This is the belly of an optical-cable plug, and carries its catch. In mm: x from the cage stop to the nose, z up from the belly.
- Catch for the cage's tongue: 2.65 x 2.6 x 0.65 below z 0, holding face at x 2.5, 90 N.
- Upper shell: 12.1 between its walls, with a 0.5 step inward at z 2.15 as far as x 33; screw sockets 3.3 across at x 13.4, y ±3.5, ceiling z 6.1, for M1.6; windows at x 36.1, y ±5.3, z 4.2–5.4. Belly ends at x 37.1.
- Release slider: 1.6 thick about z 0, 8.2 wide (11.5 at its front) with a 6.6 stem, stroke 3, front at x −0.8. Its prongs, 1.4 wide at y ±2.15, have 19° cams from x 1.2, z 0.7 to x 4.8 and must be driven down 0.9. A cap at z −0.9 closes the head from below and holds the slider in. Springs at y ±5.05 push on x −8.3.
- Cable anchor: neck 3.15 at z 4.8, x −1.35 to 0.15. Behind it a hexagonal crimp ring, 3.6 across flats, must not turn. Boot neck 5 at the rear.
- Pad 9 x 4 x 1 at x 29.9, squeezed 0.2 under a board at z 2.25, which is 10.7 wide from x 17 and 9.2 from x 33.
- Shielding collar's ends hook in at y ±4.1, x 5.4 to 8.3, up to z 1.
- 400,000 yearly.

The catch decides the piece. Cast solid with the belly, its 4.2 mm² root sees 21 MPa at 90 N, so zinc die casting will do, tumbled and nickel plated.

Grooves either side of the catch hold the prongs. Their roofs slope at 19° with 0.1 clearance, so 3 mm of pull drives the cams down 3 x 0.344 − 0.1 = 0.93. The head's rear edge is cut 6.9 wide: the 6.6 stem passes and the 8.2 shoulders stop.

Near the nose there is no room for screws beside the board, so two posts end in toes that hook into the upper shell's windows. A slide forms their undersides. Further back, two bosses rise to z 6.1, drilled and tapped M1.6.

Rails along both sides close the seam. Behind the board they rise to z 4.25, to tie the catch to the bosses. The pad lies in a seat 0.2 deep with its floor at z 1.45, which leaves it 0.8.

CAD program (FreeCAD, mm):

```python
"""Cover."""

import FreeCAD as App
import Part
from FreeCAD import Vector
from math import radians, tan

WIDTH = 13.55
LENGTH = 47.5
OPEN_LENGTH = 10.4
POST_X, POST_LENGTH, POST_WIDTH, POST_HEIGHT = 2.5, 2.65, 2.6, 0.65
HEAD, HEAD_LOW, HEAD_TOP = 9, -0.9, 9.2
CORNER = 0.4
RECESS = 0.15
PANEL_X, PANEL_LENGTH, PANEL_WIDTH = 24, 22, 10.4
WALL, END_WALL, FIT = 0.9, 1, 0.1
DRAFT_IN = 2
DRAFT_SIDE = 1.5
COVER_END = LENGTH - OPEN_LENGTH
SHIELD_X = COVER_END - END_WALL / 2
SHIELD_LOW = 1.65
SEAM_WIDTH, SEAM_Z, SEAM_STEP = 12.1, 2.15, 0.5  # the cover's rails close on a step in each side wall
TOE_Y = 5.3
TOE_Z = 4.2
TOE_T = 1
TOE_WIDTH = 1.2
TOE_POST = 1.8
SCREW_X = 13.4
SCREW_Y = 3.5
SCREW_D = 1.6
BOSS_D = 3.6
BOSS_TOP = 6.1
SNUG = 0.025
TAP_DRILL, TAP_DEPTH, DRILL_DEPTH = 1.25, 3.8, 4.4
SCREWS = [(SCREW_X, SCREW_Y), (SCREW_X, -SCREW_Y)]
CARD_Z = 2.25
CARD_T = 1
BOARD_X = 17
BOARD_TOP = CARD_Z + CARD_T
LEDGE_Y = 4.5
PAD_T = 1
PAD_SQUEEZE = 0.2
LOW_PAD_X, LOW_PAD_LENGTH, LOW_PAD_WIDTH, LOW_PAD_SEAT = 29.9, 9, 4, 0.2  # under the board's warm parts
CABLE_Z = 4.8
BOOT_NECK = 5
SADDLE_X = -0.6
SADDLE_T = 1.5
SADDLE_D = 3.2
RING_FLATS = 3.6
RING_RIB_X = -4.8
PRONG_Y, PRONG_WIDTH, PRONG_TIP = 2.15, 1.4, 5
SLIDER_T = 1.6
SLIDER_STEM = 6.6
PRONG_Z = 0.05
PRONG_T = 0.65
CAM_X, CAM_RUN, CAM_ANGLE = 1.2, 3.6, 19  # longer than the stroke; it pushes the cage's tongue 0.2 clear of the post
CHANNEL_TOP, FRONT_STOP, REAR_STOP, REAR_WALL = SLIDER_T / 2 + FIT, -0.8, -8.3, END_WALL - HEAD
COLLAR_T = 0.05
COLLAR_SEAT = 0.1
COLLAR_END, COLLAR_GAP = 8.3, 8.2
HOOK_Z, HOOK_SLOT = 1, 0.6  # the collar's ends hook into the cover
FINGER_ROOT = 5.4


def lean(height, angle):
    return height * tan(radians(angle))


def mirrored(points):
    """Half an outline (across, up), closed by its mirror image."""
    return [*points, *[(-a, b) for a, b in reversed(points)]]


def prism(points, direction):
    """A closed polygon, extruded."""
    return Part.Face(Part.makePolygon([*points, points[0]])).extrude(direction)


def across(points, width, y=0):
    """A side profile (x, z), extruded about y."""
    return prism([Vector(x, y - width / 2, z) for x, z in points], Vector(0, width, 0))


def rounded(x, y, z, length, width, radius):
    """A rectangle with round corners, centred on x and y at height z."""
    a, b = length / 2 - radius, width / 2 - radius
    arcs = [Part.makeCircle(radius, Vector(x + i * a, y + j * b, z), Vector(0, 0, 1), start, start + 90)
            for i, j, start in ((1, 1, 0), (-1, 1, 90), (-1, -1, 180), (1, -1, 270))]
    edges = []
    for arc, following in zip(arcs, arcs[1:] + arcs[:1]):
        edges += [arc, Part.makeLine(arc.Vertexes[-1].Point, following.Vertexes[0].Point)]
    return Part.Wire(edges)


def ribs(places, length, width, root, tip, radius=0.3):
    """Drafted ribs or bosses that stand from height root to height tip."""
    draft = lean(abs(tip - root), DRAFT_IN)
    return Part.makeCompound([
        Part.makeLoft([rounded(x, y, root, length, width, radius),
                       rounded(x, y, tip, length - 2 * draft, width - 2 * draft, radius - draft)], True, True)
        for x, y in places])


def rod(diameter, start, end, y=0, z=CABLE_Z):
    """A cylinder along x."""
    return Part.makeCylinder(diameter / 2, end - start, Vector(start, y, z), Vector(1, 0, 0))


def inside(start, end, width, step=0, flare=1):
    """The room between the upper shell's side walls, of that width at the belly; flare is the sense of its draft below the parting."""
    def half(z):
        return width / 2 - lean(z, DRAFT_SIDE)
    seam = [(half(SEAM_Z), SEAM_Z), (half(SEAM_Z) - step, SEAM_Z)] if step else []
    outline = mirrored([(half(WALL - 3 * flare), WALL - 3), (half(WALL), WALL), *seam, (half(HEAD_TOP) - step, HEAD_TOP)])
    return prism([Vector(start, y, z) for y, z in outline], Vector(end - start, 0, 0))


def bosses():
    # The cover's screw bosses
    height = BOSS_TOP - WALL
    return Part.makeCompound([
        Part.makeCone(BOSS_D / 2, BOSS_D / 2 - lean(height, DRAFT_IN), height, Vector(x, y, WALL))
        for x, y in SCREWS])


def toe_throat():
    # A slide from the nose opens it under the cover's toes
    return Part.makeBox(LENGTH, WIDTH, TOE_Z - SHIELD_LOW, Vector(COVER_END - END_WALL, -WIDTH / 2, SHIELD_LOW))


def cam_z(x):
    """The back of a prong's cam."""
    return PRONG_Z + PRONG_T + lean(x - CAM_X, CAM_ANGLE)


CREST_X = CAM_X + CAM_RUN

floor, groove, pocket = CHANNEL_TOP + 0.8, PRONG_WIDTH + 0.3, cam_z(CREST_X) + FIT
ramp_x = CAM_X + (CHANNEL_TOP - FIT - cam_z(CAM_X)) / lean(1, CAM_ANGLE)
hook_y, pedestal = (COLLAR_GAP + COLLAR_T) / 2 + SNUG, CARD_Z - PAD_T + PAD_SQUEEZE

# Belly plate, with the slider's channel under its rear end
cover = across([(-HEAD, HEAD_LOW), (REAR_STOP, HEAD_LOW), (REAR_STOP, CHANNEL_TOP), (FRONT_STOP, CHANNEL_TOP), (FRONT_STOP, HEAD_LOW),
                (0, HEAD_LOW), (0, 0), (COVER_END, 0), (COVER_END, WALL), (COLLAR_END + 1.6, WALL), (COLLAR_END + 0.8, floor),
                (PRONG_TIP + 1, pocket + 0.7), (CREST_X - 0.3, pocket + 0.7), (ramp_x, floor), (-HEAD, floor)], WIDTH)

# Rear wall, saddle, rib under the crimp ring, shielding wall, and the lower pad's pedestal
for rib in (
    ribs([(END_WALL / 2 - HEAD, 0)], END_WALL, WIDTH, floor, CABLE_Z),
    ribs([(SADDLE_X, 0)], SADDLE_T, WIDTH, floor, CABLE_Z),
    ribs([(RING_RIB_X, 0)], END_WALL, RING_FLATS, floor, CABLE_Z - RING_FLATS / 2 - FIT),
    ribs([(SHIELD_X, 0)], END_WALL, WIDTH, WALL, SHIELD_LOW),
    ribs([(LOW_PAD_X, 0)], LOW_PAD_LENGTH + 1.6, LOW_PAD_WIDTH + 1.6, WALL, pedestal + LOW_PAD_SEAT, 0.8),
):
    cover = cover.fuse(rib).removeSplitter()
cover = cover.cut(ribs([(LOW_PAD_X, 0)], LOW_PAD_LENGTH + 0.4, LOW_PAD_WIDTH + 0.4, pedestal + LOW_PAD_SEAT, pedestal))

# Side rails close the seam; tall behind the board, they tie the latch post to the screw bosses
for end, y, height in ((BOARD_X - 1, LEDGE_Y, BOARD_TOP + 1), (SHIELD_X, LEDGE_Y + 0.4, SEAM_Z)):
    rails = ribs([((SADDLE_X + end) / 2, s * (y + 1)) for s in (1, -1)], end - SADDLE_X, 2, WALL, height)
    cover = cover.fuse(rails).removeSplitter()
cover = cover.fuse(bosses()).removeSplitter()
cover = cover.common(inside(-HEAD, COVER_END, SEAM_WIDTH - 2 * FIT, SEAM_STEP, -1)).removeSplitter()

# Two posts beside the board, whose toes hook into the upper shell's windows
toes = ribs([(SHIELD_X - TOE_POST / 2, y) for y in (TOE_Y, -TOE_Y)], TOE_POST + END_WALL, TOE_WIDTH, WALL, TOE_Z + TOE_T)
cover = cover.fuse(toes).removeSplitter()
cover = cover.cut(toe_throat())
cover = cover.cut(rod(BOOT_NECK, -HEAD, REAR_WALL + 1))
cover = cover.cut(rod(SADDLE_D, SADDLE_X - 1, SADDLE_X + 1)).removeSplitter()

# The slider's way out, and grooves with the ramps that drive its prongs down
cover = cover.cut(Part.makeBox(3 * END_WALL, SLIDER_STEM + 0.3, 2 * CHANNEL_TOP,
                               Vector(-HEAD - 1.5 * END_WALL, -(SLIDER_STEM + 0.3) / 2, -CHANNEL_TOP)))
for y in (PRONG_Y, -PRONG_Y):
    cover = cover.cut(across([(2 * FRONT_STOP, -2), (PRONG_TIP + 0.3, -2), (PRONG_TIP + 0.3, pocket), (CREST_X, pocket),
                              (ramp_x, CHANNEL_TOP), (2 * FRONT_STOP, CHANNEL_TOP)], groove, y))
cover = cover.removeSplitter()

# Latch post, SFF-8432: a square holding face and a wedge toward the nose
post = prism([Vector(POST_X, -POST_WIDTH / 2, 0), Vector(POST_X + POST_LENGTH, -0.3, 0),
              Vector(POST_X + POST_LENGTH, 0.3, 0), Vector(POST_X, POST_WIDTH / 2, 0)], Vector(0, 0, -POST_HEIGHT))
cover = cover.fuse(post).removeSplitter().cut(
    across([(POST_X + POST_LENGTH, 0), (POST_X + 0.9, -POST_HEIGHT), (POST_X + POST_LENGTH, -POST_HEIGHT)], POST_WIDTH))

# Seats for the collar's ends, slots for their hooks, and the sunk panel
seat_width = WIDTH - COLLAR_GAP + 2 * FIT
for s in (1, -1):
    seat = Part.makeBox(COLLAR_END + FIT, seat_width, 2 * COLLAR_SEAT,
                        Vector(0, s * WIDTH / 2 - seat_width / 2, -COLLAR_SEAT))
    slot = Part.makeBox(COLLAR_END - FINGER_ROOT + 2 * FIT, HOOK_SLOT, 2 * (HOOK_Z + FIT),
                        Vector(FINGER_ROOT - FIT, s * (hook_y - HOOK_SLOT / 2) - HOOK_SLOT / 2, -HOOK_Z - FIT))
    cover = cover.cut(seat).cut(slot)
cover = cover.removeSplitter()
hook_edges = [e for e in cover.Edges
              if abs(abs(e.CenterOfMass.y) - hook_y) + abs(e.CenterOfMass.z - COLLAR_SEAT) < 0.01]
cover = cover.makeFillet(CORNER, hook_edges)
panel = Part.Face(rounded(PANEL_X, 0, 0, PANEL_LENGTH, PANEL_WIDTH, 0.6)).extrude(Vector(0, 0, RECESS))
cover = cover.cut(panel)

for diameter, depth in ((SCREW_D, TAP_DEPTH), (TAP_DRILL, DRILL_DEPTH)):
    for x, y in SCREWS:
        cover = cover.cut(Part.makeCylinder(diameter / 2, depth, Vector(x, y, BOSS_TOP - depth)))

result = cover.removeSplitter()
Part.show(result)
```
